A 46 kg battery, 450 mm long and 480 mm wide, rides in an open pan on an unsprung tracked carrier and has to be held down by two identical parts across its flat top. Upright M8 rods stand 470 mm apart lengthwise, 150 mm either side of the battery's centre line; the terminals reach out to 50 mm from that line and the carrying handles begin at 190 mm. Jolts can lift the battery with twice its weight, everything gets damp, and the battery must come out with a spanner; 120 a year.

Twice the battery's weight is 900 N, so each bar holds down 450 N. Spread along the 470 mm between the rods, that bends it with 450 x 470 / 8 = 26 Nm. A 30 x 8 mm flat bar has a section modulus of 320 mm³ and sees about 83 MPa, against 235 for S235.

The flat face spreads the force over the plastic case. At 30 mm wide the bar lies between 135 and 165 mm from the centre line, which leaves 25 mm to the handles for fingers and keeps steel well away from the terminals.

It is sawn to 500 mm, 15 mm beyond each hole's centre, and drilled with two 9 mm holes that drop over the M8 rods. Undoing two nuts frees it. It is painted by itself, since it comes off with every battery change.

The model, in OpenSCAD:

```openscad
// Clamp bar. x runs along it from one sawn end; y = 0 is the bar's own middle line, 150 mm from the battery's centre line, and z = 0 is half its thickness.

$fn = 96;

CLAMP_BAR = [30, 8];
CLEAR_8 = 9;
ROD_SPAN = 470;

length = ROD_SPAN + 30;
w = CLAMP_BAR[0];
h = CLAMP_BAR[1];
eps = 0.01;

difference() {
    translate([0, -w / 2, -h / 2])
        cube([length, w, h]);

    for (s = [-1, 1])
        translate([(length + s * ROD_SPAN) / 2, 0, -h / 2 - eps])
            cylinder(d = CLEAR_8, h = h + 2 * eps);
}
```
